Design the block that joins a gripper's two finger rods and carries the fingertip. Origin at the inner pin, mid height; x outward, y forward.

- Inner rod: a fork 16.6 mm high inside holds a 3 h6 pin at the origin. The block turns on it.
- Outer rod: an eye of 3 mm radius, 8.4 high, turns on a 3 h6 pin, 16 long, at x 11.7. The pin must stay fixed in the block. The rod swings 31° either way about straight back and widens by 7° per side.
- Tip carrier: slides on from above, against y 14.6. Its dovetail socket is centred on x 2.6 and 3.2 deep, narrowing upward by 2° per side. At mid height its 30° flanks would be 4.5 apart at y 14.6, but its lips are blunt for the first 0.5, so the mouth is 5.1 wide. The carrier also seats at x 8.2 to 9.8.
- Cover: 2.5 mm screws from above and below at (2, 10.8), entering 6.7.

The tip takes 75 N outward at y 35. Indoors, 400 a year.

The dovetail is the face that must be accurate. So the block is printed in PLA on its rear face, dovetail up, in fine layers.

It is 16 mm high, which gives 0.3 mm per side in the fork. The inner bore is reamed to 3.05 mm to run. The outer one is 2.98 mm and holds its pin in two cheeks, each 3.6 mm thick, above and below a pocket for the outer rod's eye. PLA creeps, so this press fit slackens in time: a drop of cyanoacrylate at each end locks the pin, and must not reach the eye. The pocket is 8.8 mm high and flares 38° each way, which is the 31° swing plus the rod's 7°.

The grip tries to turn the carrier outward about its seat. The dovetail then pulls with 75 × 20.4/6.4 = 239 N. Its neck is 4.4 mm wide over the full 16 mm height, so the mean stress across the layers is 3.4 MPa. The 2° taper lets the carrier slide on freely and lose most of its play at the end.

The part in FreeCAD (millimetres):

```python
"""Distal rod."""

import math
import FreeCAD as App
import Part
from FreeCAD import Vector

PLAY = 0.2  # between printed faces that pass each other
LEAD_IN = 0.3
PIN_PITCH = 11.7  # internal rod to external rod
HELD_BORE = 2.98
RUNNING_BORE = 3.05
PILOT = 2.0
LINK_H = 8.4
LINK_EYE_R = 3.0
DISTAL_H, DISTAL_R, DISTAL_SLANT, DISTAL_EDGE = 16.0, 4.4, 30.0, 0.8
DISTAL_END, DISTAL_BACK, SWING, POCKET_LIP = 14.6, 10.8, 38.0, 0.6
DOVETAIL_X, DOVETAIL_NECK, DOVETAIL_L, DOVETAIL_ANGLE, DOVETAIL_TAPER = 2.6, 4.4, 3.0, 30.0, 2.0
SHELL_SCREW = (2.0, 10.8)


def polar(length, angle):
    return Vector(length * math.cos(math.radians(angle)), length * math.sin(math.radians(angle)), 0)


def outline(z, start, *steps):
    """A closed wire at height z; each step is the end of a line, or (through, end) of an arc."""
    lift = Vector(0, 0, z)
    edges = []
    here = start
    for step in steps + (start,):
        if isinstance(step, tuple):
            through, end = step
            edges.append(Part.Arc(here + lift, through + lift, end + lift).toShape())
        else:
            end = step
            edges.append(Part.LineSegment(here + lift, end + lift).toShape())
        here = end
    return Part.Wire(edges)


def dovetail_section(z, length):
    """The dovetail at height z, from inside the distal rod; its flanks begin at the rod's end."""
    neck = DOVETAIL_NECK / 2 - z * math.tan(math.radians(DOVETAIL_TAPER))
    flare = math.tan(math.radians(DOVETAIL_ANGLE))
    radius = 0.4
    half_corner = (90 - DOVETAIL_ANGLE) / 2
    tip = DOVETAIL_X + neck + length * flare
    centre = Vector(tip - radius / math.tan(math.radians(half_corner)), DISTAL_END + length - radius, 0)
    right = [
        Vector(DOVETAIL_X + neck, DISTAL_END - 1, 0),
        Vector(DOVETAIL_X + neck, DISTAL_END, 0),
        centre + polar(radius, -DOVETAIL_ANGLE),
        centre + polar(radius, half_corner),
        centre + polar(radius, 90),
    ]
    left = [Vector(2 * DOVETAIL_X - p.x, p.y, 0) for p in right]
    return outline(z, right[0], right[1], right[2], (right[3], right[4]),
                   left[4], (left[3], left[2]), left[1], left[0])


pin = Vector(PIN_PITCH, 0, 0)
boss = pin + polar(DISTAL_R, DISTAL_SLANT)  # where the slanting outer face leaves the outer pin's boss
slant_end = boss.y + (boss.x - DISTAL_BACK) / math.tan(math.radians(DISTAL_SLANT))
corner = Vector(DISTAL_BACK - 1, DISTAL_END - 1, 0)  # centre of the rounded corner, radius 1
profile = outline(
    -DISTAL_H / 2,
    Vector(-DISTAL_R, 0, 0),
    (polar(DISTAL_R, 225), Vector(0, -DISTAL_R, 0)),
    Vector(PIN_PITCH, -DISTAL_R, 0),
    (pin + polar(DISTAL_R, 0), boss),
    Vector(DISTAL_BACK, slant_end, 0),
    Vector(DISTAL_BACK, DISTAL_END - 1, 0),
    (corner + polar(1, 45), Vector(DISTAL_BACK - 1, DISTAL_END, 0)),
    Vector(-DISTAL_R, DISTAL_END, 0),
)
rod = Part.Face(profile).extrude(Vector(0, 0, DISTAL_H))
rims = [e for e in rod.Edges if abs(abs(e.CenterOfMass.z) - DISTAL_H / 2) < 1e-4]
rod = rod.makeFillet(DISTAL_EDGE, rims)
dovetail = Part.makeLoft([dovetail_section(z, DOVETAIL_L) for z in (-DISTAL_H / 2, DISTAL_H / 2)], True, True)
rod = rod.fuse(dovetail).removeSplitter()

# pocket for the external rod's eye, open to the rear over its whole swing
room = LINK_EYE_R + 2 * PLAY
pocket_h = LINK_H / 2 + PLAY
inner = pin + polar(room, 180 - SWING)
outer = pin + polar(room, SWING)
lip_x = outer.x + (outer.y - POCKET_LIP) * math.tan(math.radians(SWING))
pocket = outline(
    -pocket_h,
    inner + polar(PIN_PITCH, -90 - SWING),
    Vector(2 * PIN_PITCH, POCKET_LIP - PIN_PITCH, 0),
    Vector(2 * PIN_PITCH, POCKET_LIP, 0),
    Vector(lip_x, POCKET_LIP, 0),
    outer,
    (pin + polar(room, 90), inner),
)
rod = rod.cut(Part.Face(pocket).extrude(Vector(0, 0, 2 * pocket_h)))

for (x, y), bore in (((0, 0), RUNNING_BORE), ((PIN_PITCH, 0), HELD_BORE), (SHELL_SCREW, PILOT)):
    sink = bore / 2 + LEAD_IN
    rod = rod.cut(Part.makeCylinder(bore / 2, DISTAL_H, Vector(x, y, -DISTAL_H / 2)))
    rod = rod.cut(Part.makeCone(sink, 0, sink, Vector(x, y, DISTAL_H / 2), Vector(0, 0, -1)))
    rod = rod.cut(Part.makeCone(sink, 0, sink, Vector(x, y, -DISTAL_H / 2), Vector(0, 0, 1)))

result = rod.removeSplitter()
Part.show(result)
```
